A toy rotor's shaft joins a small moulded gear to the rotor head above it. All heights are from the shaft's lower end.

- Bearings: two oil-filled bushes of 1.54 mm bore, at 0 to 2.0 mm and 12.9 to 14.9 mm.
- Gear: acetal, moulded round the shaft from 2.1 to 4.9 mm.
- Rotor head: acetal, 3.4 mm across, its foot at 21.1 mm. Up to 7 mm of depth is free for the shaft in it.
- The upper bush comes on over the head's end after the gear is in place, and must not be scratched.
- Speed up to 8,300 rpm; lift 0.5 N; 15 N mm when the rotor is blocked.
- Neither gear nor head may slip.
- Indoor use, no upkeep.
- Needed: 200,000 a year.

Drawn stainless wire of 1.5 mm already has the size and surface that the bushes want, so only the ends, the shoulder and the seats of gear and head are worked. The shaft is 27.8 mm long.

Plastic slips on a smooth shaft, so both seats are knurled. A knurl on the full diameter would stand proud and scrape the upper bush as it comes on. The top 6.7 mm is therefore necked to 1.3 mm, which leaves room for its knurl to pass through the 1.54 mm bore.

The neck is the weakest section. With the rotor blocked it sees 16 x 15 / (π x 1.3³) = 35 MPa, far below what the steel yields at.

Both ends have 0.15 mm chamfers, so that they enter bush and head without shaving them.

The shoulder under the neck is a smooth cone from 1.5 down to 1.3 mm, between 20.8 and 21.1 mm. The upper bush passes over it with only 0.02 mm of room all round, so a square edge there, 0.1 mm high, could scratch the bore.

CAD program (build123d, mm):

```python
"""Rotor shaft. The knurls for the gear and the head are not drawn."""

from build123d import *

ON_FLOOR = (Align.CENTER, Align.CENTER, Align.MIN)
SHAFT_D = 1.5
SHAFT_L = 27.8
PIN_CHAMFER = 0.15
NECK_D, NECK_L = 1.3, 6.7  # the head's seat, slim enough for its knurl to pass the upper bush
CONE_L = 0.3  # under the neck; it leads the upper bush on without a scratch

with BuildPart() as shaft:
    Cylinder(SHAFT_D / 2, SHAFT_L - NECK_L - CONE_L, align=ON_FLOOR)
    with Locations((0, 0, SHAFT_L - NECK_L - CONE_L)):
        Cone(SHAFT_D / 2, NECK_D / 2, CONE_L, align=ON_FLOOR)
    with Locations((0, 0, SHAFT_L - NECK_L)):
        Cylinder(NECK_D / 2, NECK_L, align=ON_FLOOR)
    ends = edges().filter_by(GeomType.CIRCLE).sort_by(Axis.Z)
    chamfer([ends[0], ends[-1]], PIN_CHAMFER)

result = shaft.part
```
